The two rails of a forklift's moving mast need a tie across their heads. It should also keep a slack lift chain from jumping off its sheave.

Datum: the sheaves' common axis, at the truck's centreline; x sideways, y forward, z up.

- Rails: rear faces at y 68, from x ±242 to ±300.
- Sheave posts: x ±238 to ±258, tops at z 72.
- Sheaves: middle at x ±211, flanges Ø120. The chain is 18 high and runs at a radius of 57.
- Hose pulleys: at x ±140 to ±174 a small keeper will be welded to the tie's front edge.

Cylinders and chains pull off-centre and press the rail heads together with about 1 kN. Rails, posts and keepers are S355, and the sheaves and pulleys travel with them. 120 a year, painted.

One flat piece can do both jobs if it lies directly on the posts, so I cut it from 25 mm S355 plate and weld it to posts and rails.

At z 72 its underside is 6 above the chain, whose top is at 57 + 9 = 66. To climb a flange the chain would have to rise from its inner radius of 48 to 60, which is 12. It meets the tie first.

The bar is 42 wide, from y −26 to 16, so it covers the top of the sheaves. At each end an arm, 30 wide, runs forward to the rail's rear face. Between the arms the front edge stays straight for the hose keepers.

The 1 kN acts at the rails' faces, 73 ahead of the bar's middle, and so gives 1 + 73,000 / 7,350 = 11 MPa in the 42 × 25 section. The section is there for stiffness and welding. The rear corners have R50 and the inner ones R20. Three 6 mm holes complete it.

The model, in OpenSCAD:

```openscad
// Top tie. Here y is 951 more than from the sheaves' axis, and z = 0 is the tie's underside, 72 above that axis.

$fn = 96;

MAST_Y = 1070;
BEAM = [102, 58];
BEAM_BACK = MAST_Y - BEAM[0] / 2;
POST_X = 238;
TOP_TIE_Y = [925, 967];

half_width = 268;
thickness = 25;
outer_radius = 50;
inner_radius = 20;
eps = 1;

// Points on an arc about c, from angle a0 to a1.
function arc(c, r, a0, a1) =
    [for (a = [a0 : 360 / $fn : a1]) c + r * [cos(a), sin(a)]];

// An upright rectangle, symmetric about x = 0, with its two lower corners rounded.
module rounded_below(half_x, y0, y1, r) {
    polygon(concat(
        [[-half_x, y1]],
        arc([-half_x + r, y0 + r], r, 180, 270),
        arc([half_x - r, y0 + r], r, 270, 360),
        [[half_x, y1]]
    ));
}

// Round holes along z.
module holes(points, d) {
    for (p = points)
        translate([p[0], p[1], -eps])
            cylinder(d = d, h = thickness + 2 * eps);
}

difference() {
    linear_extrude(thickness)
        difference() {
            rounded_below(half_width, TOP_TIE_Y[0], BEAM_BACK, outer_radius);
            rounded_below(POST_X, TOP_TIE_Y[1], BEAM_BACK + eps, inner_radius);
        }
    holes([[-40, 937], [-40, 955], [110, 946]], 6);
}
```
